A survey drone's detachable payload nose needs a light left-hand skin that joins its right-hand counterpart on the centre plane. Take the joint with the pod and the boom's axis above it as datum. At the joint the skin continues the pod's section, 70 mm to the side and from 38 to 209 mm below the axis. Strips 30 mm wide, bonded inside both halves, bridge the seam between them, and a 3 mm bulkhead is bonded inside the skin at the joint. A 3 mm deck, its underside 101 mm below the axis, is bonded to the skin along its edge and carries 1.1 kg at up to 4 g, or 43 N. Four 10 mm dampers hang from the deck 132 and 170 mm ahead of the joint, 22 mm either side of centre; the camera below them needs free space. An 8 mm rod crosses the nose 13 mm ahead of the joint and 115 mm below the axis. The nose may reach 230 mm forwards. Forty are needed a year, for outdoor use.

A curved, closed skin for 40 aircraft suits thermoforming, which needs only a cheap routed tool. I use ASA because it stands sunlight. The skin is programmed 1.1 mm thick. Round the bill it measures about 180 mm over an opening of 68 mm, so sheet thins there on average to 68/180, or 0.38, of its gauge: 1.5 mm would leave only 0.6 mm, and 3 mm leaves 1.1 mm. I therefore use 3 mm sheet. At the joint, with 280 mm over 171 mm, it stays about 1.8 mm thick. A hollow tool keeps the outside true. As the bill is about as deep as its opening is wide, a wooden plug must push the warm sheet in first, or the flank's edges come out far thinner than that average; the first skin must be measured there. Near the seam the sheet keeps up to its full 3 mm, 1.9 mm more than programmed, so the strips, deck and bulkhead are fitted to the formed skin. The split on the centre plane gives a 70 mm draw, and the outline closes in by 3° toward the flank so that the part leaves its tool.

From the joint the skin runs 217 mm forwards. Its rear is the full 171 mm deep. Ahead of that the underside steps up to 106 mm below the axis and leaves a shallow bill, with the camera's space beneath it. The bill's floor lies just under the deck, whose side edge bonds to the skin.

After forming, a router opens the floor from 122 to 180 mm ahead of the joint and 30 mm out from the centre. That clears the dampers by 3 mm at the side and 5 mm at the ends. A 6 mm cutter rounds the opening's inner corners to 3 mm, which keeps those gaps; a router can't leave square ones, and they would notch the ASA. An 8.1 mm hole takes the cross rod.

The part in CadQuery (millimetres):

```python
"""Nose left. x runs aft, with the joint at x = 348; y runs to the right from the centre plane, and z up from the boom's axis."""

from math import radians, sin, sqrt, tan
import cadquery as cq

GLUE = 0.1  # bond line
HALF_WIDTH = 70
WALL = 1.1
DRAFT = 3
NOSE_JOINT, BELLY, DECK, BILL = 348, -209, -38, -106
FUSELAGE = [
    ((130, BILL), (205, -92), (2, 6), 12),
    ((134, -72), (208, -84), (2, 3), 16),
    ((202, DECK), (245, -70), (2, 3), 70),
    ((415, DECK), (482, -70), (3, 3), 10),
    ((417, 44), (496, 22), (3, 6), 34),
    ((492, 44), (520, 22), (3, 6), 25),
    ((555, 36), (570, 18), (3, 6), 25),
    ((830, 26), (775, 10), (2, 6), 30),
    ((948, 24), (800, 8), (1, 6), 12),
    ((946, -32), (798, -32), (1, 2), 20),
    ((880, -163), (780, -165), (1, 2), 48),
    ((797, BELLY), (752, -193), (2, 6), 45),
    ((286, BELLY), (328, -193), (3, 6), 52),
    ((264, BILL), (312, -92), (3, 6), 8),
]
GIMBAL_WINDOW = (168, 226, 30)
NOTCH_CORNER = 3  # left by a 6 mm cutter; a square corner would notch the ASA
PEG_D = 8
PEG_AT = (335, -115)
NOTCH_Z = (BILL - 14, BILL + 11)


def inset(points, by):
    """A clockwise polygon with each side moved inward."""
    moved = []
    for before, p, after in zip(points[-1:] + points, points, points[1:] + points[:1]):
        a, b = (p - before).normalized(), (after - p).normalized()
        moved.append(p + cq.Vector(a.y + b.y, -a.x - b.x) * (by / (1 + a.dot(b))))
    return moved


def contour(share, wall):
    """The fuselage's side view at a share of its half width, or that of the room inside the wall."""
    outside = [cq.Vector(*row[0]) for row in FUSELAGE]
    seam, drafted = inset(outside, wall), inset(outside, wall + share * HALF_WIDTH * tan(radians(DRAFT)))
    points = []
    for p, (_, flank, fullness, _) in zip(drafted, FUSELAGE):
        points.append(cq.Vector(*(a + (b - a) * (1 - sqrt(1 - share ** n)) for a, b, n in zip((p.x, p.y), flank, fullness))))
    plane = cq.Plane.named("XZ", origin=(0, -share * (HALF_WIDTH - wall), 0))
    bends = []
    for k, row in enumerate(FUSELAGE):
        ends = []
        for j in (k - 1, (k + 1) % len(points)):
            side = outside[j] - outside[k]
            reach = min(row[3], 0.48 * side.Length) - (seam[k] - outside[k]).dot(side.normalized())
            ends.append(points[k] + (points[j] - points[k]) * (reach / (seam[j] - seam[k]).Length))
        bends.append([plane.toWorldCoords(p) for p in (ends[0], points[k], ends[1])])
    edges = []
    for bend, following in zip(bends, bends[1:] + bends[:1]):
        edges += [cq.Edge.makeBezier(bend), cq.Edge.makeLine(bend[-1], following[0])]
    return cq.Wire.assembleEdges(edges)


def fuselage(wall=0):
    """The left half of nose and pod as one body; with a wall, the room inside it."""
    return cq.Workplane(obj=cq.Solid.makeLoft([contour(sin(radians(a)), wall) for a in range(0, 91, 10)]))


aft = cq.Workplane("YZ", origin=(NOSE_JOINT, 0, 0)).rect(1000, 1000).extrude(1000)

# The outline spans both halves, so that no corner is rounded at the seam
notch = (
    cq.Workplane("XY", origin=((GIMBAL_WINDOW[0] + GIMBAL_WINDOW[1]) / 2, 0, NOTCH_Z[0]))
    .rect(GIMBAL_WINDOW[1] - GIMBAL_WINDOW[0], 2 * GIMBAL_WINDOW[2])
    .extrude(NOTCH_Z[1] - NOTCH_Z[0])
    .edges("|Z")
    .fillet(NOTCH_CORNER)
)

peg_hole = (
    cq.Workplane("XZ", origin=(PEG_AT[0], -HALF_WIDTH / 2, PEG_AT[1]))
    .circle((PEG_D + GLUE) / 2)
    .extrude(HALF_WIDTH / 2 + 1)
)

result = fuselage().cut(fuselage(WALL)).cut(aft).cut(notch).cut(peg_hole)
```
